Please design the hollow hub that turns the flask of our rotary evaporator. Distances in mm run from the flask-side face of the front bearing, plus toward the flask.

- Two 6006 bearings (30 x 55 x 13), inner rings 38 outside: 0 to -13 and -47 to -60. Between them go a belt pulley of 30 F7 bore and a loose spacer.
- A 22 mm glass vapour shaft passes right through. Its flange is clamped in a stack 51 across that starts at +8: cushion 1.5, flange 4, gasket 1.5, adapter flange 5.
- A union nut, M60 x 2, clamps the stack; its open end lies at +8.5. The hub must be held still meanwhile, from the gap between nut and housing face at +4.
- A fixed wall stands at -68.

Loads: 210 rpm, 1.6 N m, 10 N of flask at +238, and 38 N of vacuum thrust away from the flask. It gets wiped with ethanol. 300 a year.

The hub has to carry the flask on two bearings and clamp glass without letting vapour touch metal. It is turned from stainless 303, which cuts freely and needs no paint against ethanol.

The flask loads the rear bearing with 10 x 245 / 47 = 52 N. Both seats are 30.01 mm, a light press; between them the journal is eased to 29.98, so the front bearing is not pressed over the whole length. A 37 mm shoulder passes the vacuum thrust to the front inner ring and stays clear of the outer one. A circlip groove behind the rear bearing stops the hub from sliding out toward the flask.

The 22.25 mm bore centres the glass shaft. The recess is 52 mm wide and 10 deep, so it also takes 3 mm of the adapter's flange and lines up both glasses. The M60 x 2 thread surrounds it, with 2.6 mm of wall left at the thread relief. Two flats, 65 apart on a 2 mm rim, take a thin spanner.

The model, in build123d:

```python
"""Hub. z runs toward the flask; the flask-side face of the front bearing, the brief's zero, lies at z = 40."""

from math import hypot, radians, sin, tan
from build123d import *

FIT = 0.01  # interference of the ball bearings in and on their seats
BEARING_W = 13
BEARING_ZS = (-20, 27)
UNION_D = 60
RECESS_R = 26
HUB_OUT = [(14.5, -25), (15 + FIT / 2, -24), (15 + FIT / 2, 40), (18.5, 40), (18.5, 44.5), (34, 44.5), (34, 46.5), (28.6, 46.5), (28.6, 50.5), (UNION_D / 2, 50.5), (UNION_D / 2, 56.5), (28.5, 58)]
HUB_BORE, HUB_FLOOR, CIRCLIP_GROOVE = 22.25, 48, (14.3, -21.6, -20)  # the bore centres the ground glass shaft; groove to DIN 471
HUB_RELIEF = (14.99, BEARING_ZS[0] + BEARING_W, BEARING_ZS[1])  # the journal is eased between the bearing seats
HUB_FLATS = 65  # a thin spanner holds the hub by its rim while the union nut is turned


def arcs(points):
    """The profile with each rounded corner worked out as an arc."""
    out = []
    for i, p in enumerate(points):
        if len(p) != 3:
            out.append(p)
            continue
        corner = Vector(p[:2])
        a, b = [(Vector(q[:2]) - corner).normalized() for q in (points[i - 1], points[(i + 1) % len(points)])]
        half = radians(a.get_angle(b)) / 2
        start, end = corner + a * p[2] / tan(half), corner + b * p[2] / tan(half)
        mid = corner + (a + b).normalized() * p[2] * (1 / sin(half) - 1)
        out += [(start.X, start.Y), (end.X, end.Y, mid.X, mid.Y)]
    return out


def path(points, close=False):
    points = arcs(points)
    pairs = zip(points, points[1:] + [points[0][:2]] * close)
    return Wire([Edge.make_three_point_arc(a[:2], b[2:], b[:2]) if len(b) == 4 else Edge.make_line(a[:2], b) for a, b in pairs if hypot(a[0] - b[0], a[1] - b[1]) > 1e-6])


def outline(points):
    face = Face(path(points, close=True))
    return face if face.normal_at().Z > 0 else -face


def turned(section):
    with BuildPart() as body:
        with BuildSketch(Plane.XZ):
            add(section if isinstance(section, Face) else outline(section))
        revolve(axis=Axis.Z)
    return body.part


def solid(points):
    """A profile turned about z and filled to the axis."""
    return turned([(0, points[0][1]), *points, (0, points[-1][1])])


def bored(points, d):
    return turned([(d / 2, points[0][1]), *points, (d / 2, points[-1][1])])


def ring(bore, d, z0, z1):
    return bored([(d / 2, z0), (d / 2, z1)], bore)


def block(xs, ys, zs):
    return Solid.make_box(xs[1] - xs[0], ys[1] - ys[0], zs[1] - zs[0], Plane((xs[0], ys[0], zs[0])))


def slab(length, width, z0, z1):
    return block((-length / 2, length / 2), (-width / 2, width / 2), (z0, z1))


with BuildPart() as hub:
    add(bored(HUB_OUT, HUB_BORE))
    add(solid([(RECESS_R, HUB_FLOOR), (RECESS_R, 60)]), mode=Mode.SUBTRACT)
    add([ring(2 * r, 32, z0, z1) for r, z0, z1 in (CIRCLIP_GROOVE, HUB_RELIEF)], mode=Mode.SUBTRACT)
    add(slab(80, HUB_FLATS, -30, 60), mode=Mode.INTERSECT)

result = hub.part
```
